- Stiffens the 5 mm deck of a welded tray gripper, outboard of its central bracket.
- Datum: the gripper's midline and the deck's upper face.
- Inner neighbour: an upright cheek, outer face 40 mm from the midline, 27 mm high where the two meet.
- Outer neighbour: an upright rail, inner face at 106 mm.
- The part stands along the deck's rear edge. A 3.5 mm cable crosses 6 mm behind that edge and must stay free.
- Half a full tray's weight comes into the deck here: 24 N at 98.5 mm from the midline and 7 N at 150 mm. The 24 N acts 612 mm in front of the part, the 7 N 138 mm.
- An upright stop bar stiffens the deck's front edge from rail to rail, 111 mm in front of the part.
- One is needed on each side, 100 a year in all. The gripper is washed wet.

Half the tray pulls down outboard of the cheek, a moment of 24 × 58.5 + 7 × 110 = 2,200 N mm, or 2.2 N m. It also hangs far out in front, and that bends the rear edge more. The stop bar is pressed down with (24 × 612 + 7 × 138) ÷ 111 = 141 N, so the rear edge is pushed up with 141 − 31 = 110 N. This comes in at the rail, 66 mm from the cheek: up to 110 × 66 = 7,300 N mm, or 7.3 N m. The deck is only 5 mm thick and bends easily there, so I stand a plate on it to add depth.

The wing follows the moment: 27 mm high at the cheek, where bending is greatest, and 8 mm at its tip. It runs from 40 to 100 mm, just past the line of the 24 N, and stops 6 mm short of the rail. Over that gap the deck alone carries the 110 N, a moment of only 110 × 6 = 660 N mm. Taken alone, its root sees at most 7.3 N m ÷ 607 mm³ = 12 MPa, so it is there for stiffness.

It is laser-cut from 5 mm 5052-H32, the deck's own thickness, which suits welding. The plate is flat and has no holes, so turned round it serves the other side. It stays within the deck's edge, clear of the cable.

The model, in OpenSCAD:

```openscad
// Wing, drawn flat: x runs outward from the gripper's midline, y up, z through the plate. The deck's upper face is at y = -33.

$fn = 96;

DECK = -33;
PLATE = 5;
BRACKET = 80;
WING = [100, 27, 8];

reach = WING[0];
root = WING[1];
tip = WING[2];

module wing() {
    polygon([
        [BRACKET / 2, DECK],
        [reach, DECK],
        [reach, DECK + tip],
        [BRACKET / 2, DECK + root]
    ]);
}

linear_extrude(height = PLATE) wing();
```
